Inside a chuck, one turning ring must move four jaws together and keep them tight once the key is out; 1,500 a year, greased, with some dust. It turns on a 37.95 mm hub in a 70.5 mm cavity; measured back from the cavity's floor, the jaws' teeth (2.95 mm thick, 6 mm apart) reach to 2.8 mm, a fixed collar 38.4 to 46 mm across stands at 10.6 mm, and two opposite radial pinions have their axes at 20 mm, with ten bevel teeth each, module 2 at 34 mm from the chuck's axis, 31.5° pressure angle, starting 24.5 mm from it. The hand puts 15 N m into one pinion, and each jaw presses with 2 kN through at least two teeth.

The jaws slide on it under load, so I choose 16MnCr5: turned, spiral and bevel teeth milled, case-hardened, then ground on bore and running faces.

The front carries a spiral rib of 6 mm pitch, 2.8 mm wide and 3 mm high. The 3.2 mm groove leaves the jaws' teeth 0.25 mm of play. At the innermost turn, 19.5 mm out, the lead angle is 2.8°. With friction of 0.1 the limit is 5.7°, so the jaws cannot turn it back. One tooth's 1 kN, 1.65 mm above the root and spread over 15 mm of rib, bends it with 1,650 / 19.6 = 84 MPa.

The back has 34 bevel teeth, which turn 15 N m into 51 N m before losses. They end at 34.8 mm radius, 0.45 mm inside the cavity.

Between its front and its back face it is 10.4 mm thick, which leaves 0.2 mm of end play before the collar. The 38 mm bore runs on the hub with 0.05 mm.

The part in build123d (millimetres):

```python
"""Scroll; z = 0 on the chuck's front face, 16 mm ahead of the cavity's floor, and the back lies toward -z."""

from math import atan, cos, radians, sin, tan
from build123d import *

CAVITY_FLOOR = 16
HUB_D = 38
PINION_ANGLES = (45, 225)
PINION_DEPTH = 36
SCROLL_D, SCROLL_BACK, END_PLAY = 69.6, 26.5, 0.2
SCROLL_FACE = -CAVITY_FLOOR - END_PLAY / 2
SCROLL_PITCH, SPIRAL_W, SPIRAL_H = 6, 2.8, 3
SPIRAL_R, SPIRAL_START, SPIRAL_SWEEP = 19.5, 90, 855  # middle of the rib where it starts, and its degrees; it ends before the rim thins it much
MODULE = 2
RING_TEETH = 34
PINION_TEETH = 10
ADDENDUM = 1.6
TOE = 24.5
RING_ROOT, RING_FLANK, RING_FILLET = 20.5, 32.3, 0.5  # slope and half angle of a gap
HEEL = MODULE * RING_TEETH / 2
PITCH_CONE = atan(PINION_TEETH / RING_TEETH)
CONE_L = HEEL / cos(PITCH_CONE)
TIP_ANGLE = atan(ADDENDUM / CONE_L)
KEY_POSE = 20
RING_PHASE = PINION_ANGLES[0] - KEY_POSE * PINION_TEETH / RING_TEETH


def polar(r, angle):
    return r * cos(radians(angle)), r * sin(radians(angle))


def turned(*outline):
    """A solid of revolution about z, from (radius, z) corners."""
    with BuildPart() as body:
        with BuildSketch(Plane.XZ):
            Polygon(*outline, align=None)
        revolve(axis=Axis.Z)
    return body.part


def spiral(angle, offset=0):
    """A point of the scroll's rib, offset outward from its middle."""
    return polar(SPIRAL_R + offset + SCROLL_PITCH * angle / 360, SPIRAL_START + angle)


def ring_tip(r):
    return r * tan(PITCH_CONE - TIP_ANGLE) - PINION_DEPTH


r, floor = SCROLL_D / 2, SCROLL_FACE - SPIRAL_H
with BuildPart() as gap:
    with BuildSketch(Plane((0, 0, -PINION_DEPTH), (0, 1, 0), (cos(radians(RING_ROOT)), 0, sin(radians(RING_ROOT)))).offset(TOE - 2)) as vee:
        Polygon((0, 0), polar(7, 270 - RING_FLANK), polar(7, 270 + RING_FLANK), align=None)
        fillet(vee.vertices().sort_by(Axis.Y)[-1], RING_FILLET)
    extrude(amount=r - TOE + 6)
with BuildPart() as scroll:
    add(turned((HUB_D / 2, floor), (r, floor), (r, ring_tip(r)), (TOE, ring_tip(TOE)), (TOE, -SCROLL_BACK), (HUB_D / 2, -SCROLL_BACK)))
    with PolarLocations(0, RING_TEETH, RING_PHASE):
        add(gap.part, mode=Mode.SUBTRACT)
    with BuildSketch(Plane.XY.offset(floor)):
        with BuildLine():
            for angle in range(0, SPIRAL_SWEEP, 45):
                for side in (-SPIRAL_W / 2, SPIRAL_W / 2):
                    ThreePointArc(*[spiral(angle + a, side) for a in (0, 22.5, 45)])
            for angle in (0, SPIRAL_SWEEP):
                Line(spiral(angle, -SPIRAL_W / 2), spiral(angle, SPIRAL_W / 2))
        make_face()
        Circle(r, mode=Mode.INTERSECT)
        Circle(HUB_D / 2, mode=Mode.SUBTRACT)
    extrude(amount=SPIRAL_H, dir=(0, 0, 1))

result = scroll.part
```
